A small walking robot has four fore-and-aft frame tubes, which need a tie across their front ends to keep the frame square.

- The four tubes are 20 mm wide, with level tops at one height. Their centre lines lie 89 and 284 mm to either side of the machine's middle.
- Each has a vertical hole for an M4 bolt on its centre line where the tie crosses.
- A foam shell rests on the tie, so its top must be flat and 20 mm above the frame tubes.
- When the robot stands on one foot, an outer frame tube can push its end of the tie up or down with 90 N, while the inner tubes hold it.
- The joints are undone for repairs and must not loosen as the robot walks.
- Nobody in the shop welds aluminium.
- Dry indoor use. One is needed a year.

The tie is a beam with four bolted crossings, so I use stock 20 mm square tube with a 1 mm wall, in 6063-T6. It is sawn to 588 mm, which ends flush with the outer sides of the outer frame tubes.

The worst bending is at an inner bolt: 90 N x 195 mm = 17.6 N m. With the holes taken out, the section modulus there is about 358 mm³, which gives 49 MPa. That is far below yield, so a thicker wall would only add weight.

A bolt tightened across a hollow tube would dent its thin walls. Each hole is therefore 5.9 mm in the top wall and 4.2 mm in the bottom one. A 6 mm spacer sleeve presses in through the top and stands on the lower wall, and the bolt clamps through it. All four holes lie on the centre line and are drilled from one side, so the tube needs only one drilling set-up.

The part in CadQuery (millimetres):

```python
"""Front cross tube."""

import cadquery as cq

TUBE = 20  # square tubes
WALL = 1
SLEEVE_D, SLEEVE_BORE = 6, 4.2  # crush sleeve, wherever a bolt passes through a square tube
SLEEVE_HOLE = SLEEVE_D - 0.1
INNER_X, SIDE_X = 89, 284  # middles of the long tubes

ends = (-SIDE_X - TUBE / 2, SIDE_X + TUBE / 2)
down = (-SIDE_X, -INNER_X, INNER_X, SIDE_X)

tube = (
    cq.Workplane("YZ", origin=(ends[0], 0, 0))
    .rect(TUBE, TUBE)
    .rect(TUBE - 2 * WALL, TUBE - 2 * WALL)
    .extrude(ends[1] - ends[0])
)

result = (
    tube.copyWorkplane(cq.Workplane("XY", origin=(0, 0, TUBE / 2)))
    .pushPoints([(x, 0) for x in down])
    .cboreHole(SLEEVE_BORE, SLEEVE_HOLE, WALL)
)
```
